- A drone's small equipment shelf: autopilot on top, stabilised camera underneath, and the battery's socket within reach of a hand from above.
- Datum: middle of the nose, y aft, z up.
- It rests on two 8 mm tubes at x = ±23.5, with their tops at z = 22, and is glued to them.
- A bulkhead stands at y = 224 to 227, up to z = 38; the shelf may pass through it. The next one is at y = 343.
- The battery ends at y = 199. Its socket is at y = 213: body 15.6 × 8.2, flange 33 × 12 underneath, M3 screws at x = ±12.5.
- Autopilot: M3 on a 30.5 square, centred at y = 262.
- Camera dampers: M3 at (±33, 252) and (±33, 306); they carry 0.15 kg.
- Unplugging pulls upwards with up to 50 N.
- 200 a year; damp, -20 to 40 C.

Everything here is a flat hole pattern on one level, so I laser-cut it from 3 mm plywood and varnish it. The main plate is 84 mm wide, from the bulkhead at y = 227 back to y = 318. That puts 7 mm of wood outside the damper holes.

The socket belongs ahead of the bulkhead, where the hand comes in. A tongue 36 mm wide goes through the bulkhead and ends at y = 204, 5 mm short of the battery. It covers the socket's flange. A 50 N pull acts 11 mm from the bulkhead: 550 N mm on a 36 × 3 mm section is about 10 MPa, which plywood carries easily along the grain of its faces. Across that grain, thin three-ply could crack at this stress, so the face grain must run fore and aft when the sheet is cut. The bulkhead also stops the pull from peeling the plate off its tubes.

A slot of 54 × 20 mm under the autopilot and one of 36 × 18 mm behind it save weight. Both stay clear of the screw holes.

CAD program (FreeCAD, mm):

```python
"""Deck. x and y are the drone's; z = 0 is the underside, which rests on the tubes at the drone's z = 22."""

import FreeCAD as App
import Part
from FreeCAD import Vector

PLY = 3
PLAY = 0.2
BULKHEAD_Y = (60, 224, 343)
DECK_X = 42
DECK_END = 318
SHELF_W, SHELF_END, SOCKET_Y, SOCKET_SCREWS = 36, 204, 213, (-12.5, 12.5)  # the deck's tongue holds the battery's socket under the hatch
M3_CLEAR = 3.4
GIMBAL_Y = 274
DAMPER_X = 33
DAMPER_Y = (-22, 32)
XT60 = (15.6, 8.2)
AUTOPILOT_Y = 262
AUTOPILOT_HOLES = 30.5


def damper_places():
    return [(side * DAMPER_X, y) for y in DAMPER_Y for side in (-1, 1)]


def autopilot_holes():
    return [(x * AUTOPILOT_HOLES / 2, y * AUTOPILOT_HOLES / 2) for x in (-1, 1) for y in (-1, 1)]


def slot(length, width, y, rotation=0):
    r = width / 2
    x = length / 2 - r
    outline = Part.Wire([
        Part.LineSegment(Vector(-x, -r, 0), Vector(x, -r, 0)).toShape(),
        Part.Arc(Vector(x, -r, 0), Vector(x + r, 0, 0), Vector(x, r, 0)).toShape(),
        Part.LineSegment(Vector(x, r, 0), Vector(-x, r, 0)).toShape(),
        Part.Arc(Vector(-x, r, 0), Vector(-x - r, 0, 0), Vector(-x, -r, 0)).toShape(),
    ])
    solid = Part.Face(outline).extrude(Vector(0, 0, PLY))
    solid.Placement = App.Placement(Vector(0, y, 0), App.Rotation(Vector(0, 0, 1), rotation))
    return solid


front = BULKHEAD_Y[1] + PLY
deck = Part.makeBox(2 * DECK_X, DECK_END - front, PLY, Vector(-DECK_X, front, 0))
corners = [e for e in deck.Edges if e.BoundBox.ZLength > PLY / 2 and e.CenterOfMass.y > DECK_END - 0.01]
deck = deck.makeFillet(6, corners)
shelf = Part.makeBox(SHELF_W, front - SHELF_END, PLY, Vector(-SHELF_W / 2, SHELF_END, 0))
deck = deck.fuse(shelf).removeSplitter()

socket_x, socket_y = (size + PLAY for size in XT60)
cuts = [Part.makeBox(socket_x, socket_y, PLY, Vector(-socket_x / 2, SOCKET_Y - socket_y / 2, 0))]

holes = [(x, SOCKET_Y) for x in SOCKET_SCREWS]
holes += [(x, GIMBAL_Y + y) for x, y in damper_places()]
holes += [(x, AUTOPILOT_Y + y) for x, y in autopilot_holes()]
cuts += [Part.makeCylinder(M3_CLEAR / 2, PLY, Vector(x, y, 0)) for x, y in holes]

cuts.append(slot(54, 20, AUTOPILOT_Y, rotation=90))  # this and the next are lightening
cuts.append(slot(36, 18, DECK_END - 15))

result = deck.cut(cuts)
Part.show(result)
```
